Two of these stand across a servo turntable's frame, one at each end of the servo, and hold its mounting plate at a chosen height. Datum: middle of the lower edge.
- Room: 42 mm from base to lid, 80 mm between walls.
- Base, at least 2.7 mm thick: sprung sockets for feet 6 mm wide at ±23 mm.
- Mounting plate, 3 mm thick: its 45 mm wide end must lie with its underside 27, 6.5 or 5.5 mm up. Beside it, sprung clips 2.4 mm wide start at ±27. Each has a tooth reaching in to 26.6 and a 1 mm barb that catches behind this piece.
- Side strips, from ±33 to ±36: each has a tenon 6 mm high, centred 21 mm up. Their slots, 3.5 mm high, carry the sides of the mounting plate at the chosen height.
- Servos up to 35 mm wide pass above the plate.
- Load: 5.8 N sideways from the drive. Sheet in the kit runs from 2.7 to 3.3 mm. 300 a year.

A servo 35 mm wide has to pass, so the strip is a U: 79 x 42 mm, with a saddle 38 mm wide down to 5.5 mm above the base. It is laser-cut from 3 mm acrylic.

That leaves 3.5 mm of each post under either side of the 45 mm plate end. The upper notch has ends slanted by 15 degrees, which wedge the plate down on its floor. The two low positions are only 1 mm apart, so they share one notch 4.4 mm high: the plate lies on its floor at 5.5 mm, or under its roof at 6.5 mm, where the side strips carry it. The thickest sheet sets this height: at 6.5 mm the top of a 3.3 mm plate comes to 9.8 mm, and the roof is at 9.9 mm. A notch 4.1 mm high would do for 3 mm sheet, but its roof, at 9.6 mm, would be 0.2 mm too low for that plate.

The clip slots begin at 26.85 mm, so the tooth bites by 0.25 mm and pinches the post against the plate. They are 3.8 mm wide, to let the barb through. Windows of 3.5 x 6.2 mm hold the side strips' tenons, and tapered feet 2.7 mm long enter the base.

The model, in OpenSCAD:

```openscad
// Long strip. A U whose saddle clears the far end of the servo. At each height a post has a notch for the tongue and a slot for the clip.

$fn = 96;
eps = 0.01;

T = 3;  // cast acrylic, all pieces, bought to this spread; every slot, clip, jaw and hook takes sheet from 2.7 to 3.3
SPREAD = 0.3;
PLAY = 0.2;  // along a tab that no spring grips, and across a tab of the thickest sheet
SLOT = T + SPREAD + PLAY;
TAB_H = T - SPREAD;  // tabs and hooks end inside the thinnest sheet
TAPER_W = 0.4;  // lead-in on both edges of a tab
TAPER_L = 1.2;
HEIGHT = 53;
GAP = 2;  // between crown and platter
PLATTER_Z = HEIGHT - T;
CROWN_Z = PLATTER_Z - GAP - T;
WALL_H = CROWN_Z - T;
BOX = 86;
INSIDE = BOX - 2 * T;
HORN_TOP = 17;
SERVO_Z = PLATTER_Z - HORN_TOP;
BLOCK = INSIDE - 1;  // over the long strips and the support's tongues
SUPPORT = 66;  // between the strips
TONGUE = 45;  // the support's ends, which lie in the notches of the long strips
SEAT_HOBBY = SERVO_Z - 2 * T;  // underside of the support, above the base
SEAT_A = 6.5;
SEAT_B = 5.5;
SADDLE_W = 38;  // the saddle passes the far end of each servo
RELIEF_R = 0.75;
SEAT_SLANT = 15;  // the notch's end wedges the tongue down on its floor
TENON = 6;
CLIP_ROOT = 6;
CLIP_TIP = 2.4;
CLIP_TOOTH = 0.4;
CLIP_BITE = 0.25;
CLIP_BARB = 1;
CLIP_EDGE = SUPPORT / 2 - CLIP_ROOT;
CLIP_FACE = CLIP_EDGE - CLIP_TOOTH + CLIP_BITE;  // of the post, where the tooth bears
STRIP_FOOT = 6;
STRIP_FOOT_PITCH = 46;
SLOT_MID = (SUPPORT - PLAY + SLOT) / 2;  // a strip's slot leaves its room on the outside

// A tab standing on y = 0, tapered at its end.
module tab(length, height = TAB_H) {
    half = length / 2;
    polygon([[-half, 0], [half, 0], [half, height - TAPER_L], [half - TAPER_W, height],
             [TAPER_W - half, height], [-half, height - TAPER_L]]);
}

slant = tan(SEAT_SLANT);
rise = SEAT_A - SEAT_B;  // one tall notch serves both bus servos: the tongue lies on its floor for B and under its roof for A, even in the thickest sheet

module half_strip() {
    difference() {
        union() {
            square([BLOCK / 2, WALL_H]);
            translate([STRIP_FOOT_PITCH / 2, 0])
                rotate(180)
                    tab(STRIP_FOOT);
        }
        translate([0, SEAT_B]) {
            translate([-eps, 0])
                square([SADDLE_W / 2 + eps, WALL_H]);
            translate([-eps, 0])
                square([(TONGUE + PLAY) / 2 + eps, rise + T + SPREAD + PLAY / 2]);
            translate([(TONGUE + PLAY) / 2, RELIEF_R])
                circle(RELIEF_R);
        }
        translate([0, SEAT_HOBBY])
            polygon([[-eps, 0], [TONGUE / 2 + T * slant, 0],
                     [TONGUE / 2 - (SLOT - T) * slant, SLOT], [-eps, SLOT]]);
        for (seat = [[SEAT_HOBBY, SLOT], [SEAT_B, rise + SLOT]])
            translate([CLIP_FACE, seat[0]])
                square([CLIP_TIP + CLIP_BARB + 2 * PLAY, seat[1]]);
        // The window holds a small strip by its tenon
        translate([SLOT_MID, WALL_H / 2])
            square([SLOT, TENON + PLAY], center = true);
    }
}

linear_extrude(height = T)
    union() {
        half_strip();
        mirror([1, 0]) half_strip();
    }
```
